Needed 20,000 times a year, this part closes the rear of an 86 mm stepper motor and carries the rear bearing, an optical encoder and the housing over it. From the stator's end face rearward, the bearing (40 mm outside, loaded with 73 N sideways and 190 N rearward) lies from 0.5 to 12.5 mm and must run true to the stator's 48 H6 bore; four M4 tie screws reach 11 mm in at (-24.5, 38.5) and its quarter turns; a 10 mm shaft passes through; and the encoder board lies at 20.5 mm, with M2.5 screws at (±10.5, -14.6) and (±22, 8) and 2.38 mm dowels at (±8.65, -19.3). The housing, 39.5 mm from axis to inner side wall, is held by M3 screws at (24.5, 38.5) and its quarter turns over a 1 mm gasket; four ribs inside it come to rest on this part 18.1 mm from the stator, which leaves the gasket 0.8 mm. Two leads, 47.2 mm above the axis and 6 mm to each side, send wires down, one to the winding and one to the encoder board, and must be held against a forward pull by clamps whose ears hang 6.7 mm below their centres. A cable cover lies over them, and two of its M2.5 screws go into this part's top wall, 15.5 mm to each side and 8.8 mm from the stator. The winding's end, eight-sided, 37.3 mm from axis to flat and with a 50.4 mm bore, stands 11.2 mm into this part.

Two things must be true to the bearing: the stator bore and the encoder. A 47.99 mm spigot is turned together with the 40 mm seat, and the dowel holes are then reamed from that seat. At 2.36 mm they grip the dowels by 0.02.

The body is an A380 die casting, because it needs bosses, a rim and a notch that would take long to mill. The floor is 3 mm, and 5 mm bosses on it make 8 mm, so the blind screw holes do not break through to the bearing. The floor is sunk 0.8 mm inside a circle of about 32.5 mm to keep it off the turning inner ring.

A rim 2.6 mm high centres the gasket and housing. The housing's ribs rest on its top, so its height also sets the gasket's squeeze. The notch for the leads is 22 mm wide and ends 11 mm from the stator. Its end wall reaches up past the tips of the clamps' ears, and stops them when a lead is pulled forward.

CAD program (CadQuery, mm):

```python
"""Rear bell."""

from math import atan2, cos, degrees, hypot, radians, sin, tan
import cadquery as cq

FRAME = 86
HALF = FRAME / 2
RELIEF, RELIEF_R, EDGE_R = 28, 6, 2.5  # corner reliefs, behind the mounting holes in the motor's front flange
FRONT_L = 19.5
REAR_L = 15.5
REAR_EDGE_R = 0.7  # the rear bell's edge at the gasket line
SCREW_ACROSS, SCREW_OUT = 24.5, 38.5  # tie screws on one side of each corner, housing screws on the other
TIE_D = 4
HOUSING_SCREW_D = 3
SMALL_D = 2.5
DRAFT_OUT = 0.6
DRAFT_IN = 2
SHUT_OFF = 3.5
STOCK = 0.4
LEAD_IN = 0.4
ROOM_FLAT, ROOM_SLANT, ROOM_R, FLOOR_R = 39.5, 38, 1.9, 1  # the inside of a shell, from the axis
PLAIN_CORNER = 24.5
BOSS_CORNER = 21
REAR_FLOOR = 3
SPIGOT_H, SPIGOT_PLAY, SPIGOT_UNDERCUT = 1.5, 0.01, 0.6
RING_RELIEF_D, RING_RELIEF = 33, 0.8  # keeps the floor off the inner ring
NOTCH_W = 22
NOTCH_FROM = 11
NOTCH_DOWN = 26
RIM_H, RIM_WALL, RIM_PLAY = 2.6, 1.6, 0.25  # pilots the gasket and the housing
BOSS_D, BOSS_H = 6, 5
BOSS_HOLE = (SMALL_D, 0.45, 5.2, 6.2)  # thread, pitch, tapped and drilled depths
HOUSING_SCREW_HOLE = (HOUSING_SCREW_D, 0.5, 9, 10.5)
SHEET, STATOR_SHEETS = 0.5, 168
STACK = SHEET * STATOR_SHEETS
BORE = 48
BEARING_OD = 40
TAIL_D = 10
SHAFT_PLAY = 1
READER_HOLES = 21
READER_HOLE_OUT = 14.6
RECESS_SPAN = 17.3
RECESS_OUT = 19.3
DOWEL_D = 2.38
DOWEL_GRIP = 0.02
DOWEL_DEPTH = 4.5
BOARD_SCREW_SIDE, BOARD_SCREW_UP = 22, 8
COVER_SCREW_PITCH = 20
COVER_SCREW_SPAN = 31
STACK_AT = FRONT_L
REAR_AT = STACK_AT + STACK
COVER_AT = 122.3  # the cable cover's middle; this and the two above are measured from the motor's mounting face


def turned(point, angle):
    x, y = point
    return x * cos(radians(angle)) - y * sin(radians(angle)), x * sin(radians(angle)) + y * cos(radians(angle))


QUARTERS = (0, 90, 180, 270)
TIE_SPOTS = [turned((-SCREW_ACROSS, SCREW_OUT), a) for a in QUARTERS]
HOUSING_SPOTS = [turned((SCREW_ACROSS, SCREW_OUT), a) for a in QUARTERS]
DOWEL_SPOTS = [(side * RECESS_SPAN / 2, -RECESS_OUT) for side in (-1, 1)]
READER_SPOTS = [(side * READER_HOLES / 2, -READER_HOLE_OUT) for side in (-1, 1)]
BOARD_SPOTS = [(side * BOARD_SCREW_SIDE, BOARD_SCREW_UP) for side in (-1, 1)]


def level(z):
    return cq.Workplane("XY", origin=(0, 0, z))


def lean(depth):
    """How far a drafted wall moves in over that depth."""
    return depth * tan(radians(DRAFT_IN))


def ring(points):
    """A half section of (radius, z) corners, revolved about Z."""
    return cq.Workplane("XZ").polyline(points).close().revolve(360, (0, 0, 0), (0, 1, 0))


def rounded(corners):
    """A sketch of (x, y, radius) corners."""
    points = [c[:2] for c in corners]
    outline = cq.Sketch().polygon(points + points[:1])
    for radius in sorted({c[2] for c in corners} - {0}):
        spots = [c[:2] for c in corners if c[2] == radius]
        outline = (
            outline.vertices()
            .filter(lambda v: any(hypot(v.Center().x - x, v.Center().y - y) < 1e-4 for x, y in spots))
            .fillet(radius)
            .reset()
        )
    return outline


def frame_corners():
    """The motor's section: a square with four relieved corners."""
    quarter = [(HALF, RELIEF, EDGE_R), (RELIEF, RELIEF, RELIEF_R), (RELIEF, HALF, EDGE_R)]
    return [(*turned(c[:2], a), c[2]) for a in QUARTERS for c in quarter]


def room_corners(tie_side, housing_side, top=ROOM_FLAT, back=0):
    """The inside of a shell. Each flat ends early where a screw runs; the top wall may be thicker, for the cover's screws."""
    reach, corners = (ROOM_SLANT - back) * 2 ** 0.5, []
    first, second = tie_side - back, housing_side - back
    for a in QUARTERS:
        start, end = (top if a == 90 else ROOM_FLAT) - back, (top if a == 0 else ROOM_FLAT) - back
        corners += [(*turned(c, a), ROOM_R) for c in ((start, first), (reach - first, first), (second, reach - second), (second, end))]
    return corners


def hollow(corners, mouth, depth):
    """What a die's core takes out of a shell: drafted, with a round edge at the floor."""
    core = level(mouth).placeSketch(rounded(corners)).extrude(depth, taper=DRAFT_IN)
    return core.faces(">Z").edges().fillet(FLOOR_R)


def cast_hub(floor):
    """The bell's bearing hub as cast, and the core in it."""
    tip, seat, relief = -SPIGOT_H - STOCK, floor - STOCK, floor + RING_RELIEF
    outer, inner = BORE / 2 + STOCK, BEARING_OD / 2 - STOCK * 0.75
    foot = outer + lean(floor - tip)
    wall = rounded([(0, tip, 0), (outer, tip, 0), (foot, floor, FLOOR_R), (foot + 2 * FLOOR_R, floor, 0),
                    (foot + 2 * FLOOR_R, relief, 0), (0, relief, 0)])
    core = rounded([(0, tip, 0), (inner, tip, 0), (inner - lean(seat - tip), seat, FLOOR_R), (RING_RELIEF_D / 2, seat, 0),
                    (RING_RELIEF_D / 2 - RING_RELIEF, relief, FLOOR_R), (0, relief, 0)])
    return [cq.Workplane("XZ").placeSketch(s).revolve(360, (0, 0, 0), (0, 1, 0)) for s in (wall, core)]


def turned_hub(floor):
    """What the lathe takes off the bell's stator side: joint face, spigot and bearing seat."""
    tip, over, spigot, seat = -SPIGOT_H, -3, (BORE - SPIGOT_PLAY) / 2, BEARING_OD / 2
    step, clear, inside = SPIGOT_UNDERCUT, spigot + 4, RING_RELIEF_D / 2 - 2
    return ring([(inside, over), (inside, floor), (seat, floor), (seat, tip + LEAD_IN), (seat + LEAD_IN, tip), (spigot - LEAD_IN, tip),
                 (spigot, tip + LEAD_IN), (spigot, step), (clear, step), (clear, 0), (FRAME, 0), (FRAME, over)])


def tapped(diameter, pitch, thread, drilled):
    """A blind tapped hole down from z = 0: thread at its major diameter, then the core hole and the drill's point."""
    core = (diameter - pitch) / 2
    return ring([(0, 0), (diameter / 2, 0), (diameter / 2, -thread), (core, -thread), (core, -drilled), (0, -drilled - core * tan(radians(31)))])


def reamed(diameter, depth):
    """A blind hole down from z = 0 that ends in the drill's point."""
    radius = diameter / 2
    return ring([(0, 0), (radius, 0), (radius, -depth), (0, -depth - radius * tan(radians(31)))])


def placed(tool, spots, z):
    """Copies of a tool at those spots."""
    shape = tool.val()
    return level(z).pushPoints(spots).eachpoint(lambda loc: shape.moved(loc), True)


def cover_screw_holes(z):
    """Tapped through the top wall of a shell."""
    return (
        cq.Workplane("XZ", origin=(0, HALF + 1, z))
        .pushPoints([(side * COVER_SCREW_SPAN / 2, 0) for side in (-1, 1)])
        .circle(SMALL_D / 2)
        .extrude(HALF + 3 - ROOM_SLANT)
    )


def rear_notch():
    mouth = REAR_L + RIM_H
    return (
        cq.Workplane("XY", origin=(0, NOTCH_DOWN + HALF / 2, mouth))
        .placeSketch(cq.Sketch().rect(NOTCH_W, HALF).vertices().fillet(2).reset())
        .extrude(NOTCH_FROM - mouth, taper=SHUT_OFF)
        .faces("<Z").edges().fillet(FLOOR_R)
    )


REAR_ROOM = room_corners(BOSS_CORNER, BOSS_CORNER, top=ROOM_SLANT)


def encoder_bosses():
    bosses = level(REAR_L).pushPoints(BOARD_SPOTS).circle(BOSS_D / 2).extrude(BOSS_H, taper=1.5 * DRAFT_IN)
    for (x1, y1), (x2, y2) in zip(READER_SPOTS, DOWEL_SPOTS):
        slot = (
            level(REAR_L)
            .center((x1 + x2) / 2, (y1 + y2) / 2)
            .slot2D(hypot(x2 - x1, y2 - y1) + BOSS_D, BOSS_D, degrees(atan2(y2 - y1, x2 - x1)))
            .extrude(BOSS_H, taper=1.5 * DRAFT_IN)
        )
        bosses = bosses.union(slot)
    return bosses


def rear_bell_casting():
    floor = REAR_L - REAR_FLOOR
    hub, core = cast_hub(floor)
    rim = [room_corners(PLAIN_CORNER, BOSS_CORNER, ROOM_SLANT, back) for back in (RIM_PLAY, RIM_PLAY + RIM_WALL)]
    rim_outside = level(REAR_L).placeSketch(rounded(rim[0])).extrude(RIM_H, taper=2 * DRAFT_IN)
    rim_inside = level(REAR_L + RIM_H).placeSketch(rounded(rim[1])).extrude(-RIM_H, taper=2 * DRAFT_IN)
    return (
        level(-STOCK)
        .placeSketch(rounded(frame_corners()))
        .extrude(REAR_L + STOCK, taper=DRAFT_OUT)
        .faces(">Z").edges().fillet(REAR_EDGE_R)
        .cut(hollow(REAR_ROOM, -STOCK, floor + STOCK))
        .union(hub)
        .cut(core)
        .union(rim_outside.cut(rim_inside))
        .union(encoder_bosses())  # bosses for the encoder
        .cut(rear_notch())
    )


result = (
    rear_bell_casting()
    .cut(turned_hub(REAR_L - REAR_FLOOR))
    .cut(level(0).circle((TAIL_D + SHAFT_PLAY) / 2).extrude(FRAME, both=True))
    .cut(level(0).pushPoints(TIE_SPOTS).circle(TIE_D / 2).extrude(FRAME, both=True))
    .cut(placed(tapped(*HOUSING_SCREW_HOLE), HOUSING_SPOTS, REAR_L))
    .cut(placed(tapped(*BOSS_HOLE), READER_SPOTS + BOARD_SPOTS, REAR_L + BOSS_H))
    .cut(placed(reamed(DOWEL_D - DOWEL_GRIP, DOWEL_DEPTH), DOWEL_SPOTS, REAR_L + BOSS_H))  # reamed true to the bearing's seat
    .cut(cover_screw_holes(COVER_AT - COVER_SCREW_PITCH / 2 - REAR_AT))
)
```
